On each side of a walking toy, one gear on the output shaft turns two crank gears together. Children build the toy, so the gear goes on by hand with at most 40 N, and must not work its way off the shaft while walking.

Distances run outward from the shaft's shoulder, 4 mm in diameter:
- Shaft end: hexagon, 3.4 mm across flats, 4.4 mm long.
- Crank gears: acetal, 15 teeth, module 0.75, 20°, profile shift −0.15. Their centres are 9.75 mm from the shaft's axis, one above and one below.
- The crank gears' teeth span 1.1 to 4.6 mm. Beyond them each has a flange of 13.3 mm diameter.
- The gearbox's side wall lies at −1 mm.

Torque is up to 12 mN m at about 30 rpm. The mesh is open to dust and runs dry or lightly greased. Yearly need: 200,000.

From the centre distance, 2 × 9.75 / 0.75 − 15 = 11 teeth, with a shift of +0.15. I make it of acetal, like the crank gears. Dry, acetal squeaks and wears faster against itself than against nylon, but about 3 N at 13 mm/s is light enough for the pair. A trace of silicone grease on the teeth cuts the noise and the wear.

The crank gears can hold this gear on its shaft. I give it a 1 mm flange of 10.4 mm diameter on the inner side. It reaches behind their teeth with 0.1 mm of play, so the gear can't move outward once they are in place. The teeth are 3.4 mm long and end at 4.4 mm, 0.2 mm short of the crank gears' flanges.

If one mesh carries all the torque, the force is 12 / 4.1 = 2.9 N on 3.3 mm of shared face, about 4 MPa at the root.

The hexagonal hole goes right through. Its flats carry the torque and three slim ribs give the grip. At the hexagon's corners 1.3 mm of material is left under the tooth roots. In the mould the flange lies on one side and the teeth on the other.

CAD program (build123d, mm):

```python
"""Drive gear."""

from math import acos, cos, degrees, pi, radians, sin, sqrt, tan
from build123d import *

CORE_DRAFT = 0.6
FIT = 0.1  # play of a push fit's wall, on the diameter
CRUSH = 0.15
RIB_ANGLE, RIB_LAND, RIB_RAMP, RIB_L = 60, 0.04, 15, 4  # slim ribs: 10 to 30 N seats or draws a piece, and the wall sees under 20 MPa
LEAD_IN = 0.3
SIDE_MODULE = 0.75
DRIVE_TEETH = 11
SIDE_SHIFT = 0.15
DRIVE_FLANGE_D = 10.4
FLANGE_T = 1
DRIVE_FACE = 3.4
SHAFT_HEX = 3.4


def polar(length, angle, start=(0, 0)):
    return (start[0] + length * cos(radians(angle)), start[1] + length * sin(radians(angle)))


def corner_radius(across_flats):
    return across_flats / sqrt(3)


LOW = (Align.CENTER, Align.CENTER, Align.MIN)
HIGH = (Align.CENTER, Align.CENTER, Align.MAX)


def gear_outline(module, teeth, shift, dedendum=1.25, thinning=0.1):
    """Involute teeth of 20 degrees with round roots, thinned for backlash; one tooth points along +X."""
    pitch, pressure = module * teeth / 2, radians(20)
    base, tip, root = pitch * cos(pressure), pitch + module * (1 + shift), pitch - module * (dedendum - shift)
    foot = root + 0.2 * module
    start = max(base, foot)

    def half_angle(r):
        roll = acos(min(base / r, 1))
        return degrees((pi / 2 + 2 * shift * tan(pressure) - thinning) / teeth + tan(pressure) - pressure - tan(roll) + roll)

    step = 360 / teeth
    with BuildSketch() as outline:
        with BuildLine():
            for middle in (k * step for k in range(teeth)):
                for way in (-1, 1):
                    ThreePointArc(*(polar(r, middle + way * half_angle(r)) for r in (start, (start + tip) / 2, tip)))
                    if start > foot:
                        Line(*(polar(r, middle + way * half_angle(start)) for r in (foot, start)))
                ThreePointArc(*(polar(tip, middle + way * half_angle(tip)) for way in (-1, 0, 1)))
                ThreePointArc(polar(foot, middle + half_angle(start)), polar(root, middle + step / 2), polar(foot, middle + step - half_angle(start)))
        make_face()
    return outline.sketch


def socket(plane, d, depth, hexagon=False, lead_in=LEAD_IN):
    """The room of a round or hexagonal hole that goes down from the plane, with a lead-in at its mouth."""
    with BuildPart() as part:
        for size, deep, taper in ((d, depth, 0), (d + 2 * lead_in, 1.5 * lead_in, 45)):
            with BuildSketch():
                RegularPolygon(corner_radius(size), 6) if hexagon else Circle(size / 2)
            extrude(amount=deep, taper=taper)
    return plane.location * Rot(180, 0, 0) * part.part


def cored(plane, d, depth, hexagon=False):
    """The room of a drafted hole that goes down from the plane and ends at the size d."""
    mouth = d + 2 * depth * tan(radians(CORE_DRAFT))
    with BuildPart() as part:
        with BuildSketch():
            RegularPolygon(corner_radius(mouth), 6) if hexagon else Circle(mouth / 2)
        extrude(amount=depth, taper=CORE_DRAFT)
    return plane.location * Rot(180, 0, 0) * part.part


def crush_ribs(plane, d, start, end, angles, crush=CRUSH):
    """Ribs round a peg of the size d, between two depths under the plane; each begins with a ramp."""
    crest, height, flank = (d - crush) / 2, 0.25, tan(radians(RIB_ANGLE / 2))
    with BuildPart() as ribs:
        with BuildSketch(level(-end)):
            with Locations(*(Rot(0, 0, angle) for angle in angles)):
                Polygon((crest - RIB_LAND / 2 / flank, 0), *((crest + height, way * (RIB_LAND / 2 + height * flank)) for way in (-1, 1)), align=None)
            Circle(crest, mode=Mode.SUBTRACT)
        extrude(amount=end - start)
        with Locations(level(-start)):
            Cone(crest - 0.05, crest + 0.15, 0.2 / tan(radians(RIB_RAMP)), align=HIGH, rotation=(0, 0, 15), mode=Mode.SUBTRACT)
    return plane.location * ribs.part


def push_socket(plane, d, depth, hexagon=False, lead_in=LEAD_IN, crush=CRUSH, drafted=False):
    """The room for a peg of the size d: the wall has play, and draft if it is deep and blind; three straight ribs alone grip."""
    angles = [angle + 30 * hexagon for angle in (0, 120, 240)]
    with BuildPart() as part:
        add(socket(plane, d + FIT, 1 if drafted else depth, hexagon, lead_in))
        if drafted:
            add(cored(plane, d + FIT, depth, hexagon))
        add(crush_ribs(plane, d, max(lead_in, depth - RIB_L), depth, angles, crush), mode=Mode.SUBTRACT)
    return part.part


def level(z, at=(0, 0), up=1):
    return Plane((*at, z), x_dir=(1, 0, 0), z_dir=(0, 0, up))


with BuildPart() as part:
    Cylinder(DRIVE_FLANGE_D / 2, FLANGE_T, align=LOW)
    extrude(level(FLANGE_T) * gear_outline(SIDE_MODULE, DRIVE_TEETH, SIDE_SHIFT), amount=DRIVE_FACE)
    add(push_socket(level(0, up=-1), SHAFT_HEX, FLANGE_T + DRIVE_FACE, hexagon=True, lead_in=0.15), mode=Mode.SUBTRACT)

result = part.part
```
